A 30 kW motor keeps the press's flywheel turning through a banded belt. We need the belt wheel for the motor's shaft, 24 a year.

The motor gives 194 N m at 1,475 rpm. The flywheel has a pitch diameter of 1,170 mm and must reach 279 rpm with a little in hand for belt slip. The belt has five SPB ribs, 19 mm apart, which reach 9.5 mm below the pitch line.

Measured from the shaft's shoulder, the belt's middle lies at 55 mm and the shaft ends at 110 mm. The shaft is 55 mm thick. Its key is 16 mm wide and 100 mm long, with its back 31.5 mm from the axis. An 80 mm washer bolted to the shaft's end keeps the wheel on. The belt guard leaves a radius of 135 mm around the shaft.

For 279 rpm the pitch diameter must be at least 1,170 x 279 / 1,475 = 221 mm. The standard 224 mm gives 282 rpm before slip. The rim is then 231 mm across, well inside the guard.

I turn the wheel from cast iron bar. At 24 a year a pattern for so small a wheel isn't worth making, and bore and vees come out of one chucking, so they run true to each other. It is balanced afterwards because it turns at 1,475 rpm.

The five vees open at 38 degrees, the SPB angle for this diameter. They go 14 mm below the pitch line, which leaves 4.5 mm under the ribs, so the belt wedges on the flanks and never bottoms.

The wheel is 111 mm long, from the shoulder to the washer, with the middle of the vees 55 mm from the shoulder. At exactly the shaft's length, 110 mm, the washer could seat on the shaft's end and leave the wheel loose by a few tenths. The extra 1 mm is at the washer's end, so the washer stays clear of the shaft and clamps the wheel against the shoulder. The keyway is broached right through, with 0.3 mm over the key's back. The key's side sees 194 N m / 27.5 mm over 4 x 100 mm, or 18 N/mm².

The part in OpenSCAD (millimetres):

```openscad
// Motor pulley. The origin is on the shaft's axis at its shoulder, and the shaft's end lies at y = -110.
// BELT_Y and MOTOR_SHOULDER_Y are measured from the middle of the press; only their difference, -55, counts here.

$fn = 180;

KEY_PLAY = 0.3;  // over a key's back
PULLEY_PITCH_D = 224;
BELT_Y = 760;
BELT_RIBS = 5;
// SPB, ISO 4183
GROOVE_PITCH = 19;
GROOVE_W = 14;
GROOVE_ABOVE = 3.5;
GROOVE_BELOW = 14;
GROOVE_ANGLE = 38;
MOTOR_SHOULDER_Y = 815;
MAIN_MOTOR_D = 55;   // shaft diameter
MAIN_MOTOR_E = 110;  // shaft length from its shoulder
MAIN_MOTOR_F = 16;   // key width
MOTOR_KEY = [MAIN_MOTOR_F, 10, 6];  // width, height, depth in the shaft
CLAMP_ROOM = 1;      // the wheel stands so far beyond the shaft's end, for the washer to clamp it
eps = 0.01;

// Corners [radius, station] of a row of SPB vees, from above the pitch line to below it.
function vee_ribs(pitch_d, middle, above, below) =
    let (slope = tan(GROOVE_ANGLE / 2))
    [
        for (k = [0 : BELT_RIBS - 1])
            let (y = middle + (k - (BELT_RIBS - 1) / 2) * GROOVE_PITCH)
            for (c = [[-1, above], [-1, -below], [1, -below], [1, above]])
                [pitch_d / 2 + c[1], y + c[0] * (GROOVE_W / 2 + c[1] * slope)]
    ];

// The room of a parallel key along y, above the axis, with play over the key's back.
module keyway(shaft_d, key, span) {
    floor_z = shaft_d / 2 - key[2];
    translate([-key[0] / 2, span[0] - eps, floor_z])
        cube([key[0], span[1] - span[0] + 2 * eps, key[1] + KEY_PLAY]);
}

// The grooved rim and the bore, turned about y.
module grooved_body(span) {
    outer_r = PULLEY_PITCH_D / 2 + GROOVE_ABOVE;
    bore_r = MAIN_MOTOR_D / 2;
    rotate([-90, 0, 0])
        rotate_extrude()
            polygon(concat(
                [[bore_r, span[0]], [outer_r, span[0]]],
                vee_ribs(PULLEY_PITCH_D, BELT_Y - MOTOR_SHOULDER_Y, GROOVE_ABOVE, GROOVE_BELOW),
                [[outer_r, span[1]], [bore_r, span[1]]]
            ));
}

module pulley() {
    span = [-MAIN_MOTOR_E - CLAMP_ROOM, 0];
    difference() {
        grooved_body(span);
        keyway(MAIN_MOTOR_D, MOTOR_KEY, span);
    }
}

pulley();
```
